Design the insulating body for a pair of IEC 60320 C13 outlets in a rack power unit; 60,000 are needed a year. It enters a window cut to 49 × 33.4 mm in sheet 1.14 mm thick over its paint. From the window's centre on the outer face, the outlets sit at x = ±11.8, each with a 15.8 × 23 mm boss in a 22 × 30 mm well, 18 mm deep. Pins of 4 × 2 mm enter at (-2, 7), (2, 0) and (-2, -7) from each outlet's centre. Contacts 7 × 5.6 mm come from behind on rails: earth's face lies 20.5 mm behind the sheet's, line's and neutral's 24.3 mm, their bars at y = ±13. Each contact has two leaves that close to 1.1 mm, and a foot 2 mm wide and 1 mm thick on its rail, which reaches 8.5 mm from the pin's centre: towards +x on line and neutral, towards -x on earth. A clamping cover lies 28.5 mm behind, held by 2.9 × 9.5 mm tapping screws. Plugs push with 150 N and pull with 60 N. Cords need a place for a narrow cable tie.

Flange, wells and bosses are one moulding in flame-retardant PA6, with walls near 1.5 mm and half a degree of draft. Between the contact chambers the walls thin to 0.9 mm at the back, so the grade needs its flame rating at that thickness. Hollows beside the contact chambers keep the bosses from becoming solid lumps.

A 2 mm flange takes the push on the sheet. Four snap arms take the pull, about 30 N on each beside the plug. They are 6 mm wide and 13 mm long and hook 0.7 mm behind the window's edge. Bending them in strains the root by 1.5 × 1.5 × 0.7 / 13² = 0.9%.

The chambers are open at the back, and their walls run on to the contacts' feet, so a pulled pin cannot drag its contact forward. Each slot narrows from 2.9 to 2.4 mm, and two ribs between the leaves centre the contact under it. Short ribs bear on the line and neutral bars.

Two posts behind the floor take the clamping cover's screws. A raised bar on the top edge has 4 × 1.3 mm slots for ties.

CAD program (CadQuery, mm):

```python
"""C13 frame."""

from math import radians, sqrt, tan
import cadquery as cq

T = 1
CUT_PLAY = 0.2
WALL, DRAFT, INSIDE_CORNER = 1.5, 0.5, 0.5
FLANGE_T, FLANGE_CORNER, FLANGE_EDGE, LEAD_IN = 2, 2.5, 0.8, 0.4
BAR, BAR_OUT, BAR_RETURN = 2, 0.7, 4  # a raised bar on the flange's edge, which runs round its corners
BAR_HIGH, BAR_SLOT = 2.8, 1.3  # the slots through it take a cable tie or the hook of a cord lock
NOTCH, NOTCH_PITCH = (4, 0.8), 7  # a notch leads to each slot
TONGUE, TONGUE_LENGTH, SLIT, BARB, RAMP, SNAP_GAP = 6, 13, 1, 0.7, 8, T + 0.3  # the snaps, for coated sheet
PIN_T, PIN_PLAY, FUNNEL = 2, 0.9, 9
GUIDE, GUIDE_LENGTH = 1.1, 9  # two ribs in each chamber lie between the leaves and centre them under the slot
RIB, POST, PILOT = 1.2, 5.8, 2.3  # bearer ribs press on the rails, posts take the bus cover's screws

# IEC 60320 C13, 10 A, in pairs
SOCKETS, FLANGE = (-11.8, 11.8), (53.5, 36.5)
BOSS, GROOVE, DEPTH = (15.8, 23, 5, 2), (22, 30, 7, 3), 18  # width, height, bevel, corner
PIN, PINS = 4, {"N": (-2, 7), "E": (2, 0), "L": (-2, -7)}
LEAF, CHAMBER = 7, (8.2, 6.1)
CORES = [(-5.1, 0, 2.6, 5.2), *[(5, y, 2.4, 2.2) for y in (-5.5, 5.5)]]
TONGUE_X, POSTS, BEARER = -2, [(0, -6.5), (0, 6.5)], 13

C19_DEPTH = 20
LEAF_T = 1
RAIL_T = 0.8
CLEARANCE = 3
EARTH_LEVEL = FLANGE_T - C19_DEPTH - WALL - LEAF_T
LIVE_LEVEL = EARTH_LEVEL - RAIL_T - CLEARANCE
RAIL_Y = 13  # the live rails lie at either side
BUS_LEVEL = -28.5


def outline(width, height, bevel=0, corner=0, grow=0):
    """A coupler's section; that of a C13 is bevelled on the earth side."""
    section = cq.Sketch().rect(width + 2 * grow, height + 2 * grow)
    if bevel:
        section = section.vertices(">X").chamfer(bevel + (2 - sqrt(2)) * grow).reset()
    if corner:
        section = section.vertices().fillet(corner + grow).reset()
    return section


def drafted(section, z, height, grow=0, taper=DRAFT):
    """A section that starts at z and narrows over its height, up or down."""
    end = outline(*section, grow=grow - abs(height) * tan(radians(taper)))
    return (
        cq.Workplane(origin=(0, 0, z))
        .placeSketch(outline(*section, grow=grow), end.moved(cq.Location((0, 0, height))))
        .loft()
    )


def placed(part, points):
    shape = part.val()
    return cq.Workplane().pushPoints(points).eachpoint(lambda loc: shape.moved(loc))


def notch_places(y):
    return [(x + step * NOTCH_PITCH / 2, y) for x in SOCKETS for step in (-1, 1)]


def flange():
    width, height = FLANGE
    plate = (
        cq.Workplane()
        .placeSketch(outline(width, height, corner=FLANGE_CORNER))
        .extrude(FLANGE_T)
        .faces(">Z").edges().fillet(FLANGE_EDGE)
    )
    out_x, out_y = width / 2 + BAR_OUT, height / 2 + BAR_OUT
    in_x, in_y = out_x - BAR, out_y - BAR
    turn_x, turn_y = width / 2 - FLANGE_CORNER, height / 2 - FLANGE_CORNER
    end_y = height / 2 - BAR_RETURN
    bar = (
        cq.Workplane()
        .moveTo(out_x, end_y)
        .lineTo(out_x, turn_y)
        .tangentArcPoint((turn_x, out_y), relative=False)
        .lineTo(-turn_x, out_y)
        .tangentArcPoint((-out_x, turn_y), relative=False)
        .lineTo(-out_x, end_y)
        .lineTo(-in_x, end_y)
        .lineTo(-in_x, turn_y)
        .tangentArcPoint((-turn_x, in_y), relative=False)
        .lineTo(turn_x, in_y)
        .tangentArcPoint((in_x, turn_y), relative=False)
        .lineTo(in_x, end_y)
        .close()
        .extrude(FLANGE_T + BAR_HIGH, taper=DRAFT)
    )
    notch = drafted((NOTCH[0], 2 * NOTCH[1]), 0, FLANGE_T + BAR_HIGH, taper=-DRAFT)
    slots = (
        cq.Workplane(origin=(0, 0, FLANGE_T))
        .pushPoints(notch_places(out_y))
        .rect(NOTCH[0], 2 * BAR)
        .extrude(BAR_SLOT)
    )
    return (
        plate.union(bar)
        .cut(placed(notch, notch_places(out_y) + notch_places(-height / 2)))
        .cut(slots)
    )


def barb():
    return (
        cq.Workplane("YZ", origin=(0, 0, -SNAP_GAP))
        .polyline([(-0.5, 0), (-0.5, -RAMP), (CUT_PLAY + BARB, -0.6), (CUT_PLAY + BARB, 0)])
        .close()
        .extrude(TONGUE / 2, both=True)
    )


def chamber():
    """The room for a contact, open at the back, with its two guide ribs and the slot that funnels a pin in."""
    mouth, roof = LIVE_LEVEL + LEAF_T, FLANGE_T - WALL
    slot = PIN + PIN_PLAY
    room = (
        cq.Workplane(origin=(0, 0, mouth))
        .placeSketch(outline(*CHAMBER, corner=INSIDE_CORNER))
        .extrude(roof - mouth, taper=DRAFT)
    )
    guide = drafted((LEAF - slot / 2, GUIDE), roof, -GUIDE_LENGTH)
    guide_x = LEAF / 2 + slot / 4
    funnel = drafted((slot, PIN_T + PIN_PLAY), FLANGE_T, -WALL, taper=FUNNEL)
    return room.cut(placed(guide, [(-guide_x, 0), (guide_x, 0)])).union(funnel)


def pin_places(poles):
    return [(socket + PINS[pole][0], PINS[pole][1]) for socket in SOCKETS for pole in poles]


floor = FLANGE_T - DEPTH
post = floor - WALL - BUS_LEVEL
socket_places = [(x, 0) for x in SOCKETS]

frame = flange()
for place in socket_places:
    frame = frame.union(placed(drafted(GROOVE, 0, floor - WALL, grow=WALL), [place]))

# The room in a frame, for each boss and a plug's shroud round it
well = drafted(GROOVE, FLANGE_T, -DEPTH).faces("<Z").edges().fillet(INSIDE_CORNER)
frame = frame.cut(placed(well, socket_places))
frame = frame.edges(
    cq.selectors.BoxSelector((-24, -16, FLANGE_T - 0.5), (24, 16, FLANGE_T + 0.5), boundingbox=True)
).chamfer(LEAD_IN)

boss = (
    cq.Workplane(origin=(0, 0, floor))
    .placeSketch(outline(*BOSS))
    .extrude(DEPTH, taper=DRAFT)
    .faces(">Z").edges().chamfer(LEAD_IN)
)
frame = frame.union(placed(boss, socket_places))

for poles, level in (("E", EARTH_LEVEL), ("NL", LIVE_LEVEL)):  # the chambers' walls run on to the contacts' feet
    sleeve = drafted(
        (CHAMBER[0] + 2 * WALL, CHAMBER[1] + 2 * RIB, 0, WALL), floor, level + LEAF_T - floor
    )
    frame = frame.union(placed(sleeve, pin_places(poles)))

bearer = drafted((BEARER, RIB), floor - WALL, LIVE_LEVEL - floor + WALL)
frame = frame.union(placed(bearer, [(x, y) for x in SOCKETS for y in (RAIL_Y, -RAIL_Y)]))

screw_post = (
    cq.Workplane(origin=(0, 0, BUS_LEVEL))
    .circle(POST / 2 - post * tan(radians(DRAFT)))
    .workplane(offset=post)
    .circle(POST / 2)
    .loft()
)
pilot = (
    cq.Workplane(origin=(0, 0, BUS_LEVEL))
    .circle(PILOT / 2)
    .workplane(offset=post)
    .circle(PILOT / 2 - post * tan(radians(DRAFT)))
    .loft()
)
frame = frame.union(placed(screw_post, POSTS)).cut(placed(pilot, POSTS))

frame = frame.cut(placed(chamber(), pin_places("NEL")))

# Hollows beside the chambers, which keep a boss's walls even
for x, y, width, height in CORES:
    core = drafted((width, height, 0, INSIDE_CORNER), floor - WALL, DEPTH)
    frame = frame.cut(placed(core, [(socket + x, y) for socket in SOCKETS]))

# The snap tongues, on the outer wall at top and bottom
gap = (
    cq.Workplane()
    .rect(TONGUE + 2 * SLIT, 2.5 * WALL)
    .extrude(-SNAP_GAP)
    .union(
        cq.Workplane()
        .pushPoints([(-(TONGUE + SLIT) / 2, 0), ((TONGUE + SLIT) / 2, 0)])
        .rect(SLIT, 2.5 * WALL)
        .extrude(-SNAP_GAP - TONGUE_LENGTH)
    )
)
for socket in SOCKETS:
    place = (socket + TONGUE_X, GROOVE[1] / 2 + WALL, 0)
    opening, snap = gap.translate(place), barb().translate(place)
    frame = frame.cut(opening).cut(opening.mirror("XZ"))
    frame = frame.union(snap).union(snap.mirror("XZ"))

result = frame
```
